Grease filters for a downdraft hood: design the frame that holds the mesh. The user lifts it out by hand and washes it in a sink.

The mesh is a soft pad of expanded aluminium, 8.4 mm thick, cut to the size you ask. Three filters stand side by side, 300 mm apart centre to centre, against a vertical wall. Each stands in a gutter whose floor is 10 mm deep from the wall; its 9 mm lip leans outward by 30 degrees. Air passes through a 272 x 171 mm window in the wall, centred 100.5 mm above the gutter's floor. A spring catch presses on the frame's top front edge, 201 mm above that floor and 10 mm from the wall.

In front there are 30 mm of free space. The air is hot and greasy. Length is limited to 350 mm. 6,000 a year.

The frame has to grip a soft pad on all four edges and come from a bending shop. It is one blank of 0.8 mm 5052 aluminium, folded into a channel all round. The lips stand straight until the pad is in, and are then folded over it, to 8 mm in from the frame's outside; at most 7.2 mm of that lies over the pad. Aluminium is light and does not rust in the sink.

Outside it measures 299 x 201 x 10 mm. That leaves 1 mm between neighbours, fills the gutter's floor and meets the catch. Two sheets of 0.8 mm leave exactly 8.4 mm for the mesh.

The front has the same 272 x 171 mm window as the wall, so it takes no air passage away. A finger tab, 50 mm wide and 10 mm out, is bent from the metal at the window's top edge, with 3 mm corners. The lips are cut back at the corners so that they do not collide when folded.

The part in CadQuery (millimetres):

```python
"""Filter frame. A channel on all four sides. Its lips stand straight until the mesh is in."""

import cadquery as cq

SIDES = (-1, 1)
GAP = 0.2  # between the walls at a box's corner
FILTER_W = 299
FILTER_H = 201
FILTER_D = 10
FILTER_T = 0.8
FILTER_LIP = 8
WINDOW_W, WINDOW_H = 272, 171

t, x, y, top = FILTER_T, FILTER_W / 2, -FILTER_D, FILTER_H
middle = (0, y / 2, top / 2)

# channels at the left and right, relieved at the corners to half a thickness past the bends
reliefs = cq.Workplane().pushPoints([(0, y, z) for z in (0, top)]).box(2 * FILTER_W, 5 * t, 5 * t)
mouth = cq.Workplane(origin=(0, 0, top / 2)).box(FILTER_W - 2 * FILTER_LIP, 5 * t, 2 * top)
uprights = (
    cq.Workplane()
    .box(FILTER_W, FILTER_D, top - 2 * (t + GAP))
    .edges("|Z").fillet(2 * t)
    .faces("|Z").shell(-t)
    .translate(middle)
    .cut(mouth)
    .cut(reliefs)
)

# channels at the bottom and top, with their lips cut short of the others
reliefs = cq.Workplane().pushPoints([(s * x, y, top / 2) for s in SIDES]).box(5 * t, 5 * t, 2 * top)
mouth = cq.Workplane(origin=(0, 0, top / 2)).box(2 * FILTER_W, 5 * t, top - 2 * FILTER_LIP)
corners = (
    cq.Workplane()
    .pushPoints([(s * x, -2.5 * t, top / 2) for s in SIDES])
    .box(2 * (FILTER_LIP + GAP), FILTER_D, 2 * top, centered=(True, False, True))
)
rails = (
    cq.Workplane()
    .box(FILTER_W - 2 * (t + GAP), FILTER_D, top)
    .edges("|X").fillet(2 * t)
    .faces("|X").shell(-t)
    .translate(middle)
    .cut(mouth)
    .cut(corners)
    .cut(reliefs)
)

window = cq.Workplane(origin=(0, y, top / 2)).box(WINDOW_W, 4, WINDOW_H)

# finger tab
pull = (top + WINDOW_H) / 2
tab = (
    cq.Workplane("YZ")
    .moveTo(y, pull)
    .lineTo(y, pull - 3 + t)
    .tangentArcPoint((y - t, pull - 3), relative=False)
    .lineTo(y - 10, pull - 3)
    .lineTo(y - 10, pull - 3 - t)
    .lineTo(y - t, pull - 3 - t)
    .tangentArcPoint((y + t, pull - 3 + t), relative=False)
    .lineTo(y + t, pull)
    .close()
    .extrude(50 / 2, both=True)
    .edges("|Z and <Y").fillet(3)
)

result = uprights.union(rails).cut(window).union(tab)
```
